At each hip of an exoskeleton a urethane buffer is squeezed between a moving lever and the pelvis. We need the piece that holds the buffer's outer end. Datum: the buffer's axis at that end, level with the pelvis's end face.

- Buffer: 40 mm outside, 13.5 mm bore, 80 mm long. It is fitted at 78 mm and squeezed to about 55 mm, and the lever tilts by 15° as it does so.
- The lever leaves the buffer when the leg swings out. The buffer must then stay in place.
- Pelvis: its front face is 25 mm behind the axis. The end face has two M6 threads, 13 mm deep, 33 mm behind the axis and 9 mm above and below it. The metal under that face is solid to 39 mm behind the axis; from there back a pocket leaves a wall of only 4 mm.
- Force: 2.1 kN outward at each step, 3.2 kN at the end of travel.
- Two a year, one for each side.

The buffer pushes the bracket away from the face it is bolted to, so the plate works as a lever over the pelvis behind the screws. I let it run back to 49 mm, 16 mm past the screws, but only the first 6 mm of that lie on solid metal, and I don't count on the thin wall behind them. At 2.1 kN each screw then holds 2.1 × 39 / 6 / 2 = 6.8 kN, and at the end of travel 10.4 kN. An M6 of class 12.9 bears that, and is tightened to 14 kN so that it stays tight.

The plate is 11 mm thick and 40 mm high. Across the two holes 27 mm of width remains, and 70 Nm there gives 130 MPa, not counting the rise at the holes' edges. At the end of travel it is near 195 MPa. That calls for 7075-T6.

A 14 mm peg, milled in one piece with the plate, grips the buffer's 13.5 mm bore and keeps it on when the lever leaves. It is 48 mm long, so the tilted lever still clears its tip by about 5 mm. The bracket is alike above and below its axis and fits either hip.

CAD program (CadQuery, mm):

```python
"""Buffer bracket. About the buffer's axis, and alike above and below it; the buffer is pushed on to its peg"""

import cadquery as cq

LEAD = 0.5  # lead-in chamfers
CLEARANCE = {3: 3.4, 4: 4.5, 5: 5.5, 6: 6.6, 8: 9}
FLANGE = 1.5  # of the hip bushes: the gap between faces
ROCKER_THICK = 16
BUFFER = 40
BUFFER_Y = -7.5
BUFFER_Z = 88
BUFFER_PEG = (14, 48)
BRACKET_THICK = 11
BRACKET_SPOTS = [(8, BUFFER_Z + z) for z in (9, -9)]  # from the pelvis's front
PELVIS_THICK = 32


def spigot(d, high, lead=LEAD):
    return cq.Workplane("YZ").circle(d / 2).extrude(-high).faces("<X").chamfer(lead)


front = ROCKER_THICK + FLANGE - BUFFER_Y
length = front + PELVIS_THICK - 8
bracket = (
    cq.Workplane("YZ")
    .moveTo(0, -BUFFER / 2)
    .lineTo(length, -BUFFER / 2)
    .lineTo(length, BUFFER / 2)
    .lineTo(0, BUFFER / 2)
    .threePointArc((-BUFFER / 2, 0), (0, -BUFFER / 2))
    .close()
    .extrude(BRACKET_THICK)
    .pushPoints([(front + y, z - BUFFER_Z) for y, z in BRACKET_SPOTS])
    .circle(CLEARANCE[6] / 2)
    .cutBlind(BRACKET_THICK)
    .union(spigot(*BUFFER_PEG))
)

result = bracket
```
